At the front of each track, the idler wheel must move back and forth to keep the track tight. This part carries the idler's bearings and slides in a fork. Two per robot, 120 a year.

Datum: idler axis, x forward, y along the axis.
- Fork: two prongs, 18 thick about y = 0, with their inner edges 54 apart. They are open at the front and end at x = 22.
- Bearings: two 6204 (47 x 14), outer faces 48 apart.
- Recoil spring: 32 outside, fitted length 40, from a seat at x = -68. It pushes forward with up to 2.2 kN.
- Travel: 10 mm backward. The end stop is a 15.6 mm stem inside the spring.
- Worst load: 5.1 kN backward against the stem, when the robot reverses at full torque.
- The wheel's discs start 30 mm from y = 0, with 58 mm collars from 25 mm; the track's guide horns pass at radius 55 in front.
- Mud and water; greased.

Sliding, bearing seats and spring seat all have to line up, so I mill them in one solid block of 6061-T6, and anodise it because it rubs on the fork.

It is 48 mm thick, as the bearings ask. A groove along top and bottom takes the prongs: 18.4 wide for 0.4 mm of side play, with 53.7 between the groove floors for 0.3 mm in height. The lips beside the grooves reach 33 mm from the axis and keep the block in its fork. The front is rounded to follow the wheel and stays clear of the horns.

The two 47 mm seats are 14 deep, with a rib of 41 mm bore between them to stop the outer rings.

The tail reaches back to x = -46 and has a 33 mm hole, 18 deep, that guides the spring. Its floor at x = -28 leaves 7.5 mm to the rib's bore. When the stem hits it, 5.1 kN shears 49 × 7.5 = 367 mm², only 14 MPa.

The part in FreeCAD (millimetres):

```python
"""Idler block. Slides, greased, in its fork; the recoil spring in its tail pushes it against the track.
Drawn in side view from the idler's axis: x is forward, y up, and z runs along the axis, which is the brief's y."""

import FreeCAD as App
import Part
from FreeCAD import Vector

RIGHT, LEFT = -1, 1
SIDES = {RIGHT: "right", LEFT: "left"}
BOSS_W = 48
FORK_H = 54
BLOCK_TAIL = 46
PRONG_T = 18
BLOCK_LIP = 6
BLOCK_PLAY = 0.4
BLOCK_SLOT = PRONG_T + BLOCK_PLAY
RECOIL_SPRING = (16, 32, 40)
RECOIL_SEAT = 28


def rounded_rectangle(x0, x1, y0, y1, r0, r1, z):
    """A face at height z, its corners rounded by r0 at x0 and by r1 at x1."""
    up = Vector(0, 0, 1)
    return Part.Face(Part.Wire([
        Part.makeLine(Vector(x0 + r0, y0, z), Vector(x1 - r1, y0, z)),
        Part.makeCircle(r1, Vector(x1 - r1, y0 + r1, z), up, 270, 360),
        Part.makeLine(Vector(x1, y0 + r1, z), Vector(x1, y1 - r1, z)),
        Part.makeCircle(r1, Vector(x1 - r1, y1 - r1, z), up, 0, 90),
        Part.makeLine(Vector(x1 - r1, y1, z), Vector(x0 + r0, y1, z)),
        Part.makeCircle(r0, Vector(x0 + r0, y1 - r0, z), up, 90, 180),
        Part.makeLine(Vector(x0, y1 - r0, z), Vector(x0, y0 + r0, z)),
        Part.makeCircle(r0, Vector(x0 + r0, y0 + r0, z), up, 180, 270),
    ]))


def bearing_seats():
    """Two seats for 6204 bearings in a boss, with a rib between them."""
    half, d, lead = BOSS_W / 2, 47, 0.5
    bore = Part.makeCylinder(41 / 2, BOSS_W, Vector(0, 0, -half))
    seats = []
    for s in SIDES:
        inward = Vector(0, 0, -s)
        seats.append(Part.makeCone(48 / 2, d / 2, lead, Vector(0, 0, s * half), inward))
        seats.append(Part.makeCylinder(d / 2, 14 - lead, Vector(0, 0, s * (half - lead)), inward))
    return bore.multiFuse(seats).removeSplitter()


half = FORK_H / 2 + BLOCK_LIP
part = rounded_rectangle(-BLOCK_TAIL, half, -half, half, 3, half - 1, -BOSS_W / 2).extrude(Vector(0, 0, BOSS_W))
for s in SIDES:
    y0, y1 = sorted((s * (FORK_H / 2 - 0.15), s * 40))
    part = part.cut(Part.makeBox(120, y1 - y0, BLOCK_SLOT, Vector(-60, y0, -BLOCK_SLOT / 2)))
part = part.cut(bearing_seats())
part = part.cut(Part.makeCylinder((RECOIL_SPRING[1] + 1) / 2, BLOCK_TAIL - RECOIL_SEAT, Vector(-BLOCK_TAIL, 0, 0), Vector(1, 0, 0)))

result = part.removeSplitter()
Part.show(result)
```
